- What it does: covers one side of the arm's end between two motors, and holds half of a lamp.
- Datum: the rotors' axis where it crosses the arm's tube; x runs outward, z up. The shell meets its opposite half on the upright plane through the tube.
- Motors: their fixed faces are at z = ±56 and lean 2.5°, so the space widens toward this side.
- Brackets: flat flanks 29 from the joint plane, with M3 threads at x = ±38, z = ±41 and x = -20, z = ±19. M5 screw heads on them reach out to 32.
- Arm joint: a flange 70 across ends at x = -210.
- Lamp: a round lens of 22 along x, with a flange of 26 whose front is at x = 72.1. Two M3 bolts at x = 62, z = ±21 draw the halves together; this half holds their nuts.
- Loads: downwash and handling. Rain and spray.
- Quantity: 400 a year.

This is a weather cover with many fixed neighbours, so I mould it in PC-ABS, 2.7 thick with 0.8° of draft, pulled square to the joint plane.

Its flank stands 35.5 out, which leaves 32.8 inside, just clear of the M5 heads. Six bosses reach in to the brackets' flanks. The M3 heads sink into pockets, with 4 mm of plastic under them.

Where the flank turns into the front wall, near x = 56, the outside is rounded. A square corner inside would leave less than 1 mm of the 2.7 there, so that inner edge has a radius of 12. This keeps the wall at about 2.5 to 3 and stays clear of the brackets.

The edges beside the motors keep a gap of 1.6 and follow the 2.5° lean. As the space widens outward, these edges face the core, and the core forms them without an undercut.

At the tip, half a bore of 22.4 takes the lens with room for glue, and the front wall stops its flange. Beside it are two hexagonal pockets, 5.6 across flats, which keep the M3 nuts from turning. Both bolts can then be tightened from the other side. Two raised ribs run along the flank.

The narrow face round the lamp's collar, at x = 75, would scrape along the mould if it stood square. It leans back by the same 0.8°, which is 0.25 mm over its height of 17.6.

CAD program (FreeCAD, mm):

```python
"""Wide pod shell."""

import math

import FreeCAD as App
import Part
from FreeCAD import Vector

MOTOR_LEAN, SEAT_Z = 2.5, 56
WALL = 2.7
DRAFT_ANGLE = 0.8
DRAFT = math.tan(math.radians(DRAFT_ANGLE))
POD = [(-210, -33, 33, -33, 33, 2), (-140, -31, 31, -31, 31, 2), (-110, -31, 31, -32, 32, 2.1), (-88, -32, 32, -37, 37, 2.3), (-74, -33, 33, -49, 49, 2.7),
       (-64, -34, 34, -68, 68, 3.6), (-44, -35.5, 35.5, -88, 88, 6), (0, -35.5, 35.5, -90, 90, 6), (43, -35.5, 35.5, -90, 90, 6), (54, -32, 32, -88, 88, 6), (59, -23, 23, -86, 86, 6)]
POD_NOSE = [(30, -28, 28, -37, 37, 4), (57, -27, 27, -35, 35, 4), (68, -23, 23, -29, 29, 3.4), (75, -17, 17, -19, 19, 2.6)]
POD_RIB = [(-12, -22, 22, -5, 5, 2.4), (10, -26, 26, -10, 10, 2.4), (40, -28, 28, -12, 12, 2.4), (57, -24, 24, -11, 11, 2.4), (66, -12, 12, -5, 5, 2.4)]
POD_RIB_Z, POD_RIB_FOOT, MOTOR_GAP = 20, 12, 1.6
FRONT_EDGE = 12  # inner radius between flank and front wall, under the rounded outside
GLUE = 0.2
POD_BLOCK = 52
SEAT_T = 3
SHELL_SCREWS, LAMP_BOLT, LAMP_BOLT_SEAT, NUT_TRAP = ((-38, 41), (38, 41), (-20, 19)), (62, 21), 8, 5.6
LENS_D = 22
CLEAR = {3: 3.4, 4: 4.5, 5: 5.5, 6: 6.6}
SIDES = (1, -1)


def polar(r, angle):
    return r * math.cos(math.radians(angle)), r * math.sin(math.radians(angle))


def arch(x, a, b, high, n):
    """Half an outline across X at x, from b over the apex to a, with draft. n: 2 is an ellipse, 6 nearly square."""
    fine = []
    for k in range(401):
        c, s = polar(1, k * 180 / 400)
        reach, z = b if c > 0 else a, high * round(s, 12) ** (2 / n)
        fine.append(Vector(x, (reach - math.copysign(DRAFT * z, reach)) * abs(c) ** (2 / n), z))
    run = [0]
    for u, v in zip(fine, fine[1:]):
        run.append(run[-1] + (v - u).Length)
    points = [fine[0]]
    for k in range(1, 14):
        s = run[-1] * k / 14
        i = sum(r <= s for r in run) - 1
        points.append(fine[i] + (fine[i + 1] - fine[i]) * ((s - run[i]) / (run[i + 1] - run[i])))
    points.append(fine[-1])
    first, last = [Vector(0, -DRAFT, way) * (run[-1] / 14) for way in SIDES]
    curve = Part.BSplineCurve()
    curve.interpolate(Points=points, InitialTangent=first, FinalTangent=last, Parameters=[float(k) for k in range(15)], Scale=False)
    return Part.Wire([curve.toShape(), Part.makeLine(points[-1], points[0])])


def even(rows, count):
    """Rows at even steps, on curves that pass through the given ones and never overshoot them."""
    steps = [math.hypot(b[0] - a[0], max(abs(v - u) for u, v in zip(a[1:], b[1:]))) for a, b in zip(rows, rows[1:])]
    rates = [[(v - u) / h for u, v in zip(a, b)] for a, b, h in zip(rows, rows[1:], steps)]
    slopes = [rates[0], *([2 * p * q / (p + q) if p * q > 0 else 0 for p, q in zip(a, b)] for a, b in zip(rates, rates[1:])), rates[-1]]
    out = []
    for i in range(count):
        s, k = i * sum(steps) / (count - 1), 0
        while k < len(steps) - 1 and s > steps[k]:
            s, k = s - steps[k], k + 1
        t, h = s / steps[k], steps[k]
        out.append([(1 + 2 * t) * (1 - t) ** 2 * a + t * (1 - t) ** 2 * h * p + t * t * (3 - 2 * t) * b + t * t * (t - 1) * h * q
                    for a, b, p, q in zip(rows[k], rows[k + 1], slopes[k], slopes[k + 1])])
    return out


def half(rows, count):
    """The flank of a smooth body along X, lying on z = 0 as it does in its mould."""
    wires = [arch(x, bottom, top, high, n) for x, _, high, bottom, top, n in even(rows, count)]
    loft = Part.makeLoft(wires, True, False, False, 8)
    faces = []
    for face in loft.Faces:
        if face.CenterOfMass.z < 0.01:  # a true plane to lie on
            face = Part.Face(face.OuterWire)
            if face.normalAt(0, 0).z > 0:
                face.reverse()
        faces.append(face)
    solid = Part.Solid(Part.Shell(faces))
    if solid.Volume < 0:
        solid.reverse()
    return solid


def inset(rows, wall, start=0, end=0):
    """The rows of the room inside a body, which starts and ends so much further in."""
    out = []
    for k, row in enumerate(rows):
        a, b = rows[max(k - 1, 0)], rows[min(k + 1, len(rows) - 1)]
        sides = [row[i] + wall * math.hypot(1, (b[i] - a[i]) / (b[0] - a[0])) * (1 if i % 2 else -1) for i in range(1, 5)]
        out.append((row[0] + start * (k == 0) - end * (k == len(rows) - 1), *sides, row[5]))
    return out


def beyond(at, normal):
    """A block of all that lies on the normal's side of a plane."""
    block = Part.makeBox(600, 600, 600, Vector(-300, -300, 0))
    return block.transformed(App.Placement(at, App.Rotation(Vector(0, 0, 1), normal)).toMatrix())


def drafted_end(solid, x, way=1):
    """Ends a half at x, on a face that looks this way along X."""
    return solid.cut(beyond(Vector(x, 0, 0), Vector(way, 0, DRAFT)))


def drafted(radius, low, high, at):
    """Round prisms at these places that widen toward high."""
    return [Part.makeCone(radius, radius + (high - low) * DRAFT, high - low, Vector(x, y, low)) for x, y in at]


def hexagon(flat, x, y, z):
    """A hexagon with its flats so far from its centre."""
    corners = [polar(flat / math.cos(math.radians(30)), 60 * k) for k in range(6)]
    points = [Vector(x + u, y + v, z) for u, v in corners]
    return Part.makePolygon(points + points[:1])


def half_round(radius, x, length):
    """The upper half of a cylinder along X."""
    ends = Vector(x, radius, 0), Vector(x, -radius, 0)
    arc = Part.Arc(ends[0], Vector(x, 0, radius), ends[1]).toShape()
    return Part.Face(Part.Wire([arc, Part.makeLine(ends[1], ends[0])])).extrude(Vector(length, 0, 0))


def moulded(outside, room):
    """What lies between the cavity's shape and the core's."""
    return outside.cut(room).removeSplitter()


def pod_shell():
    """Half of the outer arm about the rotors' axis, y up. The motors lean, so that one half is wider than the other.
    Two bolts draw the halves together beside the lamp; the wide one traps their nuts."""
    start, end, tip = POD[0][0], POD[-1][0], POD_NOSE[-1][0]
    boss, screws = POD_BLOCK / 2 + SEAT_T, [(x, up * y) for x, y in SHELL_SCREWS for up in SIDES]
    ribs, bolts = [Vector(0, up * POD_RIB_Z, POD_RIB_FOOT) for up in SIDES], [(LAMP_BOLT[0], up * LAMP_BOLT[1]) for up in SIDES]

    outside = drafted_end(drafted_end(half(POD, 26), start + 0.1, -1), end - 0.1)
    outside = outside.fuse(drafted_end(half(POD_NOSE, 8), tip - 0.1)).removeSplitter()
    outside = outside.fuse(half_round(LENS_D / 2 + GLUE + WALL, tip - 2, 5)).removeSplitter()
    outside = drafted_end(outside, tip + 2.5)
    rib = half(POD_RIB, 9)
    for at in ribs:
        outside = outside.fuse(rib.translated(at))
    outside = outside.removeSplitter()
    pockets = [Part.makeLoft([hexagon(NUT_TRAP / 2, x, y, LAMP_BOLT_SEAT),
                              hexagon(NUT_TRAP / 2 + (50 - LAMP_BOLT_SEAT) * DRAFT, x, y, 50)], True, True) for x, y in bolts]
    for pocket in drafted(3.2, boss + 4, 50, screws) + pockets:
        outside = outside.cut(pocket)
    for up in SIDES:
        c, s = polar(1, MOTOR_LEAN)
        normal = Vector(0, up * c, -s)
        outside = outside.cut(beyond(Vector(0, up * SEAT_Z, 0) - normal * MOTOR_GAP, normal))

    room = drafted_end(half(inset(POD[:-1], WALL, -1, -3), 24), end - WALL - 0.2)
    # the cuts open what lies beyond; within, the front edge is nearly straight
    room = room.common(Part.makeBox(500, 120, 100, Vector(-250, -60, -50)))
    front = max(room.Faces, key=lambda f: f.CenterOfMass.x)
    room = room.makeFillet(FRONT_EDGE, [max(front.Edges, key=lambda e: e.CenterOfMass.z)])
    room = room.fuse(drafted_end(half(inset(POD_NOSE, WALL, 0, 1), 8), tip - WALL)).removeSplitter()
    rib = half(inset(POD_RIB[1:], WALL, 0, 3), 7)
    for at in ribs:
        room = room.fuse(rib.translated(at))
    room = room.fuse(half_round(LENS_D / 2 + GLUE, tip - 10, 20)).removeSplitter()
    for post in drafted(4.4, boss, 45, screws) + drafted(4.6, -1, 45, bolts):
        room = room.cut(post)
    holes = [Part.makeCylinder(CLEAR[3] / 2, 6, Vector(x, y, boss - 1)) for x, y in screws]
    holes += [Part.makeCylinder(CLEAR[3] / 2, LAMP_BOLT_SEAT + 1, Vector(x, y, 0)) for x, y in bolts]
    for hole in holes:
        room = room.fuse(hole)
    return outside, room.removeSplitter()


result = moulded(*pod_shell())
Part.show(result)
```
